- Seals the screwed joint between a valve's body and its side port end.
- The joint's recess in the body is 54 mm across and 1 mm deep. The port end's plain 50 mm land fills its middle.
- The port end's collar closes the recess metal to metal when it is wrenched tight, turning as it comes down.
- Below the recess, land and body leave a gap of 0.05 mm, and then the thread starts.
- Pressure comes from inside, through the thread: 40 bar in service and 60 bar in the test.
- Water, oils and cleaning liquids at -10 to 120 °C.
- 10,000 a year.

The recess is shut on all sides, so a soft ring can simply be crushed until it fills it. PTFE withstands the liquids and temperatures, and lets the collar slide as it turns.

The ring is 53.9 mm outside and 50.7 mm inside, so it drops in over the land without force. It is 1.2 mm high and is pressed to 1 mm. Its volume is 315 mm³ and the recess holds 327, so it fills 97% and the collar can still close metal to metal.

The shape is a plain ring, turned and parted from tube and faced on both sides. It needs no lip or chamfer, and it can go in either way up.

CAD program (build123d, mm):

```python
"""Side gasket."""

from build123d import *

SIDE = (60, 41, 3, 50, 29)
GASKET_W = 2
GASKET_FREE_W, GASKET_FREE_T = 1.6, 1.2  # drawn free: the collar crushes it until it fills that recess
PLAY = 0.1


def turned(*corners):
    """A solid of revolution about Z through (diameter, z) or (diameter, z, fillet radius)."""
    with BuildPart() as solid:
        with BuildSketch(Plane.XZ) as section:
            Polygon(*[(d / 2, z) for d, z, *_ in corners], align=None)
            for d, z, r in (c for c in corners if len(c) == 3):
                fillet(section.vertices().sort_by_distance((d / 2, z, 0))[0], r)
        revolve(axis=Axis.Z)
    return solid.part


def ring(bore, outside, height, z=0):
    return turned((bore, z), (outside, z), (outside, z + height), (bore, z + height))


branch = SIDE

outside = branch[3] + 2 * GASKET_W - PLAY

result = ring(outside - 2 * GASKET_FREE_W, outside, GASKET_FREE_T)
```
